Each door of the outdoor control cabinet has a stiffening frame welded to its back. A foam seal is laid on the frame. You have the horizontal bar; it is used at the top and the bottom of both doors.

Take the door's middle as datum. The door is a tray of 2 mm stainless sheet, 599 × 796 mm. The seal runs round a rectangle 546 mm wide and 756 mm high, centred 10 mm from the datum, away from the hinges, and needs a level bed 9 mm wide. It is 6 mm high and should be squeezed to 4 mm. The cabinet's lip lies 19 mm behind the door's inner face. The uprights have the same section as your bar and meet it at the corners, where the seal must not cross a step. Locks pull the door shut at one edge only. 80 a year.

The bar fills the space behind the door: 19 mm less 4 mm of squeezed foam leaves 15 mm. A 15 × 15 × 1.5 mm square tube does that. Its corners have a 3 mm radius, so the flat on top is exactly the 9 mm that the seal needs. It is also far stiffer than the bare 2 mm sheet, which would bow away from the seal between the locks and the hinges.

Stainless 304 welds to the door without a change of metal and needs no paint under the foam.

Both ends are sawn at 45°, with 546 mm between the mitres along the centre line. The bar and the uprights then meet in one plane and the seal turns the corner without a step. The mitres also close the tube's ends.

The part in build123d (millimetres):

```python
"""Door rail. It runs along z from one corner of the seal's rectangle, not from the door's middle; x points to the middle of the frame and y to the seal."""

import math
from build123d import *

DOOR_TUBE = (15, 15, 1.5)
DOOR_FRAME = (546, 756)


def tan(degrees):
    return math.tan(math.radians(degrees))


def box_section(width, height, wall):
    """Hollow section; its outer corner radius is twice the wall."""
    with BuildSketch() as sketch:
        RectangleRounded(width, height, 2 * wall)
        RectangleRounded(width - 2 * wall, height - 2 * wall, wall, mode=Mode.SUBTRACT)
    return sketch.sketch


def mitre(z, angle, keep):
    split(bisect_by=Plane((0, 0, z), z_dir=(-tan(angle), 0, 1)), keep=keep)


section = DOOR_TUBE
length = DOOR_FRAME[0]
start = 45
end = -45

with BuildPart() as tube:
    extrude(box_section(*section), 2 * length, both=True)
    mitre(0, start, Keep.TOP)
    mitre(length, end, Keep.BOTTOM)

result = tube.part
```
